Design the handle by which a hook draws a quartz glass sample boat out of a furnace at up to 1,200 °C, or 1,100 °C in long runs. Take as datum the top middle of the upright face where it joins the boat for good: the face is 5 mm wide and 3.5 mm deep, with upper corners rounded 0.5 mm and lower ones 1.2 mm. The furnace tube has an 11 mm bore whose axis runs 0.5 mm above the datum, and nothing may touch it or rise above the datum, because the hook, 3 mm wire with its tip turned down 2.5 mm, has to pass over and drop in from above. It pulls with 20 N along the tube or leans down with 5 N, both briefly; a hand-working glass shop makes 2,000 a year.

The handle is fused to quartz glass, so it is quartz glass too and expands alike. A 3.5 mm slice of 10 × 2 mm stock tube gives an upright 6 mm hole, with 3 mm of play for the hook and more depth than its tip.

Pulled across its diameter, the ring sees 20 N × 4 mm / π = 25 N·mm. Over a section modulus of about 2.0 mm³, edges rounded, that is 13 MPa, modest for a brief load.

A plain slice would foul the bore: its lower corner lies 5 mm out and 4 mm below the axis, so 6.4 mm away against 5.5 mm. Each lower flank is therefore ground back 1.4 mm wide and 2 mm high, which brings the farthest corner to 5.39 mm.

The joint face is a flat pad worked onto one side, with 1.2 mm hollow blends into the ring so that no notch starts a crack. The hole's edges are rounded 0.4 mm in the flame.

The model, in FreeCAD:

```python
"""Pull ring. A slice of tube with a flat weld pad on one side. The origin is the middle of its top face."""

import math

import FreeCAD as App
import Part
from FreeCAD import Vector

LENGTH = 110
TROUGH_LENGTH = 100
RIM_EDGE = 0.5  # fire-polished; it runs on along the neck and round the ring
RING_D = 10  # stock tube 10 x 2
RING_BORE = 6  # takes a pull hook of 3, which passes over the ring in bore 11 with a tip of 2.5
RING_HEIGHT = 3.5
BORE_EDGE = 0.4  # fire-polished
LOWER_EDGE = 1.2  # under the ring and the neck
RELIEF = 1.4  # off each lower flank of the ring, so that the trough lies flat in bore 11
RELIEF_ANGLE = 55  # from the underside
RELIEF_EDGE = 0.3  # fire-polished
NECK_WIDTH = 5  # the weld's waist; it is as deep as the ring
NECK_BLEND = 1.2  # from the neck into the ring, so that the weld has no notch
WELD_X = TROUGH_LENGTH / 2  # trough and ring butt here, each with half of the neck
RING_X = LENGTH - WELD_X - RING_D / 2

# plan: the ring's circle, blended into a neck that runs past the weld
ring_r = RING_D / 2
blend_y = NECK_WIDTH / 2 + NECK_BLEND
blend = Vector(-math.sqrt((ring_r + NECK_BLEND) ** 2 - blend_y ** 2), blend_y, 0)
on_neck = Vector(blend.x, NECK_WIDTH / 2, 0)
on_ring = blend * (ring_r / (ring_r + NECK_BLEND))
middle = blend + (on_neck + on_ring - blend * 2).normalize() * NECK_BLEND
neck_end = Vector(-RING_D, NECK_WIDTH / 2, 0)


def opposite(p):
    """The same point on the -y side."""
    return Vector(p.x, -p.y, p.z)


plan = Part.Wire([
    Part.LineSegment(opposite(neck_end), opposite(on_neck)).toShape(),
    Part.Arc(opposite(on_neck), opposite(middle), opposite(on_ring)).toShape(),
    Part.Arc(opposite(on_ring), Vector(ring_r, 0, 0), on_ring).toShape(),
    Part.Arc(on_ring, middle, on_neck).toShape(),
    Part.LineSegment(on_neck, neck_end).toShape(),
    Part.LineSegment(neck_end, opposite(neck_end)).toShape(),
])
ring = Part.Face(plan).extrude(Vector(0, 0, -RING_HEIGHT))
ring = ring.makeFillet(RIM_EDGE, [e for e in ring.Edges if abs(e.CenterOfMass.z) < 0.01])
ring = ring.makeFillet(LOWER_EDGE, [e for e in ring.Edges if abs(e.CenterOfMass.z + RING_HEIGHT) < 0.01])

# cut the neck off at the weld
ring = ring.cut(Part.makeBox(
    RING_D, 2 * RING_D, 4 * RING_HEIGHT,
    Vector(WELD_X - RING_X - RING_D, -RING_D, -2 * RING_HEIGHT)))

for side in (1, -1):  # the relieved flanks
    turn = App.Rotation(Vector(1, 0, 0), side * RELIEF_ANGLE)
    waste = Part.makeBox(2 * RING_D, 2 * RING_D, 2 * RING_D, Vector(-RING_D, -RING_D, -2 * RING_D))
    waste.Placement = App.Placement(Vector(0, side * (RING_D / 2 - RELIEF), -RING_HEIGHT), turn)
    ring = ring.cut(waste)
    normal = turn.multVec(Vector(0, 0, 1))
    flank = [f for f in ring.Faces
             if isinstance(f.Surface, Part.Plane) and abs(f.Surface.Axis.dot(normal)) > 0.9999][0]
    ring = ring.makeFillet(RELIEF_EDGE, flank.Edges)

ring = ring.cut(Part.makeCylinder(RING_BORE / 2, 3 * RING_HEIGHT, Vector(0, 0, -2 * RING_HEIGHT)))
bore_edges = [e for e in ring.Edges
              if isinstance(e.Curve, Part.Circle) and abs(e.Curve.Radius - RING_BORE / 2) < 0.001]
ring = ring.makeFillet(BORE_EDGE, bore_edges)

result = ring
Part.show(result)
```
